- Job: the rear half of the outer longitudinal member in a machine bed, under a linear rail.
- Datum: the member's middle, halfway along its length and on its axis.
- Ends: it butts against the front half at one end and an end plate at the other, 3,815 mm apart.
- Below: pairs of upright plates, 650 mm clear between pairs, touch it 90 mm under the axis.
- Above: a 60 mm wide rail pad is welded along the centreline, 90 mm over the axis.
- Sides: a 10 mm side plate lies 90 mm out; cross members meet it 90 mm in.
- Four M10 screws come through the side plate, their tips level with its inner face. They are 216.5 mm toward the front and 971.5 mm toward the rear, each at 40 mm above and below the axis.
- Load: three rail blocks, 680 mm apart, 4.3 kN each.
- Indoors, dusty. 20 a year.

The neighbours set 180 mm between faces both ways, which is a stock square tube. I take S235 with a 6 mm wall, sawn to 3,815 mm and welded into the bed.

One block at midspan bends the tube by 4,300 × 650³ / (48 × 210,000 × 2.11 × 10⁷) = 0.006 mm. The top wall gives more, because the pad stands between the webs. If 300 mm of wall shares a block's load, each side takes 2,150 N over the 57 mm from pad to web. With its edges held stiffly the wall would dip 2,150 × 57³ / (12 × 210,000 × 5,400) = 0.03 mm. The webs are no thicker and turn with it, which adds about 0.04 mm and makes 0.07 mm. That is acceptable for a table guide.

The screw tips end level with the tube's face, so any extra length would press on it. Four 11 mm holes in the outer wall, drilled in a jig, give them room. The other walls stay whole.

The model, in build123d:

```python
"""Plinth bed tube. Leaves room for the tips of the plinth's lower screws."""

from build123d import *

X = Vector(1, 0, 0)
BOTH = (-1, 1)


def grid(us, vs):
    return [(u, v) for u in us for v in vs]


def either(*values):
    return [s * v for v in values for s in BOTH]


def row(count, pitch):
    return [(k - (count - 1) / 2) * pitch for k in range(count)]


CLEAR = {3: 3.4, 4: 4.5, 5: 5.5, 6: 6.6, 8: 9, 10: 11, 12: 13.5, 16: 17.5, 20: 22}
BED_UNDER = 180
SLEEPERS = 9
SLEEPER_PITCH = 920
SLEEPER_W = 270
BED_L = (SLEEPERS - 1) * SLEEPER_PITCH + SLEEPER_W
BED_TUBE = 180
BED_TUBE_WALL = 6
PLINTH_Y = 6100
PLINTH_SCREWS = [(y, 400) for y in row(5, 230)] + grid(either(594), (230, 310))


def boss(d, points, way, length, mode=Mode.ADD):
    with Locations(*[Plane(p, z_dir=way) for p in points]):
        Cylinder(d / 2, length, align=(Align.CENTER, Align.CENTER, Align.MIN), mode=mode)


def holes(d, points, way, depth):
    boss(d, points, way, depth, Mode.SUBTRACT)


def on_x(x, points):
    return [(x, y, z) for y, z in points]


def about(centre, points):
    return [(centre[0] + u, centre[1] + v) for u, v in points]


def box_section(plane, w, h, wall):
    with BuildSketch(plane) as sketch:
        RectangleRounded(w, h, 2 * wall)
        RectangleRounded(w - 2 * wall, h - 2 * wall, wall, mode=Mode.SUBTRACT)
    return sketch.sketch


def tube(plane, w, h, wall, length):
    with BuildPart() as piece:
        extrude(box_section(plane, w, h, wall), amount=length / 2, both=True)
    return piece.part


def make_bed_tube():  # half a bed long, for the saw
    return tube(Plane.XZ, BED_TUBE, BED_TUBE, BED_TUBE_WALL, BED_L / 2)


with BuildPart() as piece:
    add(make_bed_tube())
    lower = [(y, z) for y, z in PLINTH_SCREWS if z < BED_UNDER + BED_TUBE]
    holes(CLEAR[10], on_x(BED_TUBE / 2, about((PLINTH_Y - 0.75 * BED_L, -BED_UNDER - BED_TUBE / 2), lower)), -X, BED_TUBE_WALL)

result = piece.part
```
